A 63 kg steel balance weight swings and slides behind the console of a hospital microscope. Its free end is an uncovered steel face at a height where staff can touch it. Please design a nose that covers this end.

The face is flat, 150 mm wide and 148 mm high, with 4 mm rounded corners along the weight. The edges round the face itself are square. Two grooves, 7 mm wide and 2 mm deep, run along the side toward the console, 25 mm below and 55 mm above mid-height, and notch the edge of the face. Nothing may be drilled into it. The nose must not stand out beyond the weight's sides, top or bottom, because the weight swings close past the console. It carries no load beyond a knock by hand and is wiped with disinfectant. Yearly need: 300.

With no holes allowed in the steel, the nose is a light cap glued on by its rim. I mould it in ABS with 3 mm walls.

The rim is 148 mm wide and just under 140 mm high, so it stays 1 mm inside each of the weight's sides and about 4 mm inside its top and bottom. At the steel's full 150 mm, the least error in moulding or gluing would put it past a side. The cap is 30 mm deep. Its sides lean in by 14° and the front edge is rounded to 6 mm, so a hand that comes from the front meets a slope. The same slope frees the part from the mould.

The rim has to seat flat for the glue, so the gate must not be on it. Along one 148 mm side I leave an upright land about 2 mm high, and the gate enters the wall there. At each groove in the weight, 1 mm of the rim's 3 mm hangs free for 7 mm; the rest of the rim is ample for a cap that carries no load.

The cap leaves about 4 mm of bare steel along the top and bottom, and 7 mm at the steel's four corners, where a hand would still meet the weight's square edge. So I ask the weight's designer to round the top and bottom edges to 3 mm, carry the rounding on round the four corners, let it run out within the next 10 mm along the sides, and break the rest of the side edges by 0.5 mm, all before the cap is glued on. This stays outside the rim, so the glue keeps its flat seat.

CAD program (build123d, mm):

```python
"""Weight nose."""

import math
from build123d import *

WEIGHT1_SIZE = (405, 150, 148)
X, Y, Z = Vector(1, 0, 0), Vector(0, 1, 0), Vector(0, 0, 1)
CUT, KEEP = Mode.SUBTRACT, Mode.INTERSECT
PLANES = {"x": Plane.YZ, "y": Plane.XZ, "z": Plane.XY}
AXES = {"x": X, "y": Y, "z": Z}


def poly(*corners):
    """A polygon; a third number rounds that corner."""
    points = [c[:2] for c in corners]
    turn = sum(a[0] * b[1] - a[1] * b[0] for a, b in zip(points, points[1:] + points[:1]))
    with BuildSketch() as s:
        Polygon(*(points if turn > 0 else points[::-1]), align=None)
        for corner in corners:
            if len(corner) > 2 and corner[2]:
                fillet(s.vertices().sort_by_distance((*corner[:2], 0))[0], corner[2])
    return s.sketch


def rect(x0, x1, y0, y1, r=0):
    return poly((x0, y0, r), (x1, y0, r), (x1, y1, r), (x0, y1, r))


def pad(sketch, start, end, axis="z", draft=0, mode=Mode.ADD):
    """Extrudes a sketch along an axis from start to end; with draft it narrows toward the end."""
    way = AXES[axis] * math.copysign(1, end - start)
    faces = [f.moved(Location(AXES[axis] * start) * PLANES[axis].location) for f in sketch.faces()]
    extrude([f if f.normal_at().dot(way) > 0 else -f for f in faces], abs(end - start), taper=draft, mode=mode)


def round_off(part, axis, end, radius):
    """Rounds the rim of the face at one end of an axis."""
    fillet(part.faces().sort_by(Axis((0, 0, 0), AXES[axis]))[end].outer_wire().edges(), radius)


def cup(outline, start, end, axis, wall, edge, draft=1.5):
    """Outer form and room of a cover; outline(g) is its rim, drawn g inside."""
    forms, sign = [], 1 if end > start else -1
    for g in (0, wall):
        with BuildPart() as p:
            pad(outline(g), start, end - sign * g, axis, draft)
            round_off(p, axis, -1 if sign > 0 else 0, edge - g)
        forms.append(p.part)
    return forms


def shell(forms):
    add(forms[0])
    add(forms[1], mode=CUT)


def weight_nose_forms():
    """z points out of the weight's end."""
    _, deep, high = WEIGHT1_SIZE
    outer, room = cup(lambda g: rect(g - deep / 2 + 1, deep / 2 - 1 - g, g - high / 2 + 4, high / 2 - 4 - g, 12 - g), 0, 30, "z", 3, 6, 14)  # 1 inside the weight's sides, 4 inside its top and bottom
    with BuildPart() as p:
        add(outer)
        pad(rect(-deep, deep, 4.5 - high / 2, high), 0, 30, "z", 1, KEEP)  # an upright land for the gate, under the rim
    return p.part, room


with BuildPart() as p:
    shell(weight_nose_forms())

result = p.part
```
